A gripper must feel whether its jaw holds a plastic sprue, and this moving face does it. Positions are from the jaw's pivot: u outwards, v towards the tip. The gripping surface rests at u = -7.5, from about v = 16.5 to 42.8, and either end or both must yield by 1 mm before the back lands on the jaw at u = -4.1. The jaw is 12.8 mm wide and has a channel 8 mm wide from v = 17 to the tip, with its floor at u = 3.6, but at u = 0 from v = 28 to 34. Two Ø3 pins, which may spring open to 3.5, cross it at u = -0.8, v = 18.7 and 40.2, and must retain the plate. A Ø4 spring pushes it towards the other jaw with 4 N at v = 25, seated at u = -4.9. An inductive sensor looks at v = 31 from u = -2.6 and needs steel 1.3 mm away at rest. Loads are 60 N of squeeze and 60 N of pull towards the tip. Yearly need: 500.

The sensor needs steel to see and the sprue needs hard teeth, so this is C45, milled from flat, with induction-hardened teeth and zinc plating.

Behind the toothed plate, 2.4 thick, stands a rib 7.8 wide that guides it in the channel. Each end of the rib forms a hook 1.2 thick that rests behind a cross pin. The hooks hold the plate but don't hinge it, so either end can go in alone. Along the jaw there is 0.25 between each pin and the rib, enough for a pin that has sprung fully open.

Between the hooks the rib is cut down to a flat at u = -3.9. This clears the raised floor and gives the sensor a square target, 1.3 away at rest and 0.3 when pressed in.

A pull towards the tip lands on the upper pin through a post 2.05 thick. 60 N acting 3.2 mm from its root gives 192/5.5 = 35 MPa. A Ø1.5 hole hangs the plate in the plating bath.

CAD program (CadQuery, mm):

```python
"""Sensing plate."""

import math
import cadquery as cq

JAW_W = 12.8
JAW_TIP = 42.8
KNURL_PITCH, KNURL_DEPTH, KNURL_V = 2.2, 0.65, 41.8  # diamond knurl of 90 degree grooves; a row of points lies at KNURL_V
CROSS_U, UPPER_V, LOWER_V = -0.8, 40.2, 18.7
CROSS_D = 3
TRIP_V = 25
TRIP_SEAT_D = 4.5
TRIP_PLATE_U = -4.9
PLATE_FACE_U, PLATE_BACK_U, PLATE_END_V = -7.5, -5.1, 16.4
PLATE_CORNER, PLATE_CHAMFER = 0.8, 0.4
PLATE_HEEL = 0.8  # chamfer under the lowest teeth
RIB_W, RIB_U = 7.8, 1.9
RIB_WAIST_U, RIB_WAIST_FROM, RIB_WAIST_TO = -3.9, 22.5, 36.4  # its flat floor is the sensor's target
MOUTH_U, MOUTH_R = -4, 1.6
CROSS_PLAY = 0.25  # between each pin and the rib: room for a pin that springs fully open, to 3.5
HOOK_END_V, HOOK_END_R = 17.9, 2  # the lower hook
VENT_D, VENT_V = 1.5, 33.8  # it hangs by this hole in the plating bath


def cos(degrees):
    return math.cos(math.radians(degrees))


def inner(u):
    """A plane on a jaw, looking at the other jaw; its coordinates are v and y."""
    return cq.Plane(origin=(u, 0, 0), xDir=(0, 0, 1), normal=(-1, 0, 0))


def back(u):
    """A plane on a jaw, looking away from the other jaw; its coordinates are -v and y."""
    return cq.Plane(origin=(u, 0, 0), xDir=(0, 0, -1), normal=(1, 0, 0))


def channel(u_from, u_to, v_from, v_to):
    """A rectangular cutter right across the jaw."""
    return (
        cq.Workplane("XZ")
        .moveTo((u_from + u_to) / 2, (v_from + v_to) / 2)
        .rect(u_to - u_from, v_to - v_from)
        .extrude(JAW_W, both=True)
    )


def knurl_offsets(v_from):
    """Where the grooves of one hand cross the jaw's middle line."""
    reach = JAW_W / 2 + KNURL_DEPTH
    first = KNURL_V
    return [first + k * KNURL_PITCH for k in range(math.ceil((v_from - reach - first) / KNURL_PITCH), math.floor((JAW_TIP + reach - first) / KNURL_PITCH) + 1)]


def knurl(face_u, v_from, hand):
    """The V grooves of one hand, at 45 degrees across a gripping face."""
    section = cq.Workplane(cq.Plane(origin=(face_u, 0, 0), xDir=(0, -hand, 1), normal=(0, 1, hand)))
    for v in knurl_offsets(v_from):
        at, rise = v * cos(45), KNURL_DEPTH + 0.05
        section = section.polyline([(at, KNURL_DEPTH), (at - rise, KNURL_DEPTH - rise), (at + rise, KNURL_DEPTH - rise)]).close()
    return section.extrude(JAW_TIP, both=True)


HOOK_U = CROSS_U + CROSS_D / 2
MOUTH_V = UPPER_V - CROSS_D / 2 - CROSS_PLAY
NOTCH_V = LOWER_V + CROSS_D / 2 + CROSS_PLAY
PLATE_OUTLINE = [(v, side * y) for side in (1, -1) for v, y in [(PLATE_END_V, JAW_W / 2 - PLATE_CORNER), (PLATE_END_V + PLATE_CORNER, JAW_W / 2),
                                                                (JAW_TIP - PLATE_CORNER, JAW_W / 2), (JAW_TIP, JAW_W / 2 - PLATE_CORNER)][::side]]

plate = cq.Workplane(inner(PLATE_BACK_U)).polyline(PLATE_OUTLINE).close().extrude(PLATE_BACK_U - PLATE_FACE_U)

# chamfers along the back
plate = plate.cut(
    cq.Workplane("XY")
    .pushPoints([(PLATE_BACK_U, side * JAW_W / 2) for side in (1, -1)])
    .polygon(4, 2 * PLATE_CHAMFER)
    .extrude(JAW_TIP)
)

rib = (
    cq.Workplane(inner(PLATE_BACK_U))
    .moveTo((HOOK_END_V + JAW_TIP) / 2, 0)
    .rect(JAW_TIP - HOOK_END_V, RIB_W)
    .extrude(PLATE_BACK_U - RIB_U)
    .faces("<Z").edges("|X").fillet(HOOK_END_R)
)
waist = channel(RIB_WAIST_U, RIB_U, RIB_WAIST_FROM, RIB_WAIST_TO)  # the rib's waist
notch = channel(PLATE_BACK_U, HOOK_U, PLATE_END_V, NOTCH_V).faces(">Z").edges("|Y").fillet(MOUTH_R)  # the notch for the lower pin
mouth = channel(MOUTH_U, HOOK_U, MOUTH_V, JAW_TIP).faces("<Z").edges("|Y").fillet(MOUTH_R)  # the mouth for the upper one
heel = (
    cq.Workplane("XZ")
    .polyline([(PLATE_FACE_U, PLATE_END_V), (PLATE_FACE_U + PLATE_HEEL, PLATE_END_V), (PLATE_FACE_U, PLATE_END_V + PLATE_HEEL)])
    .close()
    .extrude(JAW_W, both=True)
)
plate = plate.union(rib).cut(waist).cut(notch).cut(mouth).cut(heel)

plate = (
    plate.copyWorkplane(cq.Workplane(back(RIB_WAIST_U)))
    .pushPoints([(-TRIP_V, 0)])
    .hole(TRIP_SEAT_D, RIB_WAIST_U - TRIP_PLATE_U)
    .pushPoints([(-VENT_V, 0)])
    .hole(VENT_D)
)

for hand in (1, -1):
    plate = plate.cut(knurl(PLATE_FACE_U, PLATE_END_V, hand))

result = plate
```
